Each corner of a tracked mower needs a support between frame and track. This one serves two diagonal corners. Datum: x from mid-length, y outward from the centre line, z from the ground.

- Frame: flat face at y 553.4; M10 bolts at x 358 and 512, z 197 and 318.
- Track frame: upright plate with its inner face at y 705.7; at x 330 it spans z 104 to 162 and can be welded to.
- Roll cage: a foot plate lands on plane x 540; M10 at y 600 and 660, z 228 and 290.
- Fuel tank bracket, at the rear corner only: lands on plane x 330 from the middle of the machine; M8 at y 586 and 612, z 320.
- A gearmotor, also at the rear corner only, occupies x 343 to 498, from y 576 outward. It stands on a separate floor plate at z 120, welded in.
- Worst load: 2.4 kN upward at y 778.
- Mud and rain; 400 a year.

Three neighbours land on three planes, at x 330, y 553.4 and x 540, so one sheet bent twice into a channel meets them all. It is 4.76 mm S355, laser cut and bent, and stands from z 120 to 340.

The middle web lies on the frame. Its bolt rows are 121 mm apart. The load comes in by the leg at x 330 alone, 182 mm from the bolts at x 512 and 28 mm beyond those at x 358, so the lower bolt at x 358 takes the whole pull and a little more: 2.4 × 225 / 121 × 182 / 154 = 5.3 kN. An M10 bolt of class 8.8 bears six times that.

The leg at x 330 runs out to y 705.7 and is welded to the track frame's plate. It is full height at the frame, where the moment is greatest, and slopes down to z 228 at its outer edge. The leg at x 540 carries the cage and ends at y 675, 15 mm past the outer bolts' centres. It has two further 11 mm holes at y 630.

Between the legs 200 mm stay free, and the gearmotor is lowered in from above. The bends have a 7 mm inside radius.

The model, in build123d:

```python
"""Track bracket A, drawn at the front left, where x and y are negative; half a turn about z takes it to the rear right.

The web bolts to the frame, the flange takes the cage, the gusset is welded to the track frame's upright plate.
"""

from build123d import *

T_COVER = 1.52
T_DECK = 2.66
T_FRAME = 3.42
T_PLATE = 4.76
T_LINK = 6.35
BEND_R = {T_COVER: 2, T_DECK: 3.5, T_FRAME: 4, T_PLATE: 5, T_LINK: 8}
CLEAR = {3: 3.4, 4: 4.5, 5: 5.5, 6: 6.6, 8: 9, 10: 11, 12: 13.5}
RAIL = (30, 60, 2.5, 4)  # wide, high, wall, corner
RAIL_Y = 535
RAIL_OUT = RAIL_Y + RAIL[0] / 2
CHEEK_X = 330
CHEEK_Y = RAIL_OUT + T_FRAME
FRAME_BOLTS = [(x, z) for x in (358, 512) for z in (197, 318)]
FOOT_BOLTS = [(y, z) for y in (600, 660) for z in (228, 290)]
FOOT_Y = 630
TRACK_Y = 778
BEAM_W = 132
WEB_Y = TRACK_Y - BEAM_W / 2 - T_LINK
BRACKET_X, BRACKET_Y, BRACKET_LOW, BRACKET_TOP, BRACKET_BEND = 540, 675, 120, 340, 7
GUSSET_HOLES = [(y, 320) for y in (586, 612)]
UP = (0, 0, 1)
ADD = Mode.ADD
CUT = Mode.SUBTRACT


def level(z):
    return Plane.XY.offset(z)


def side(y):
    """Drawn in x and z, facing left."""
    return Plane.XZ.offset(-y)


def end(x):
    """Drawn in y and z, facing the rear."""
    return Plane.YZ.offset(x)


def outline(corners, plane=Plane.XY):
    """A face through corners (u, v), or (u, v, radius) where they are rounded."""
    with BuildSketch(plane) as sketch:
        Polygon(*[c[:2] for c in corners], align=None)
        for u, v, r in (c for c in corners if len(c) == 3):
            fillet(sketch.vertices().sort_by_distance((u, v, 0))[0], r)
    return sketch.sketch


def slab(corners, plane, depth, mode=ADD, both=False, taper=0):
    extrude(outline(corners, plane), depth, dir=plane.z_dir, both=both, taper=taper, mode=mode)


def rounds(spots, d, plane, depth, mode=ADD, both=False):
    with BuildSketch(plane) as sketch:
        with Locations(*spots):
            Circle(d / 2)
    extrude(sketch.sketch, depth, dir=plane.z_dir, both=both, mode=mode)


def holes(spots, d, plane, reach=2000):
    """Holes square to the plane, as far as reach to each side of it."""
    rounds(spots, d, plane, reach, CUT, both=True)


def folded(line, t, r=None):
    """The section of a bent sheet: line is one face, and the metal lies to the right of it."""
    points, r = [Vector(*p) for p in line], r or BEND_R[t]
    ways = [(b - a).normalized() for a, b in zip(points, points[1:])]
    near, far = [], []
    for k, p in enumerate(points):
        a, b = ways[max(k - 1, 0)], ways[min(k, len(ways) - 1)]
        q = p + (a + b).cross(Vector(UP)) * (t / (1 + a.dot(b)))
        turn = a.cross(b).Z
        near.append((p.X, p.Y, r + t * (turn < 0)) if abs(turn) > 1e-6 else (p.X, p.Y))
        far.append((q.X, q.Y, r + t * (turn > 0)) if abs(turn) > 1e-6 else (q.X, q.Y))
    return near + far[::-1]


x0, x1 = -BRACKET_X, -CHEEK_X
with BuildPart() as piece:
    slab(folded([(x0, -BRACKET_Y), (x0, -CHEEK_Y), (x1, -CHEEK_Y), (x1, -WEB_Y)], T_PLATE, BRACKET_BEND), level(BRACKET_LOW), BRACKET_TOP - BRACKET_LOW)
    slab([(-626, BRACKET_TOP), (-WEB_Y, 228), (-WEB_Y, BRACKET_TOP)], end(x1), 10, CUT, both=True)
    slab([(-BRACKET_Y + 16, BRACKET_TOP), (-BRACKET_Y, BRACKET_TOP - 16), (-BRACKET_Y, BRACKET_TOP)], end(x0), 10, CUT, both=True)
    holes([(-x, z) for x, z in FRAME_BOLTS], CLEAR[10], side(-CHEEK_Y), 10)
    holes([(-y, z) for y, z in FOOT_BOLTS] + [(-FOOT_Y, z) for _, z in FOOT_BOLTS[:2]], CLEAR[10], end(x0), 10)
    holes([(-y, z) for y, z in GUSSET_HOLES], CLEAR[8], end(x1), 10)

result = piece.part
```
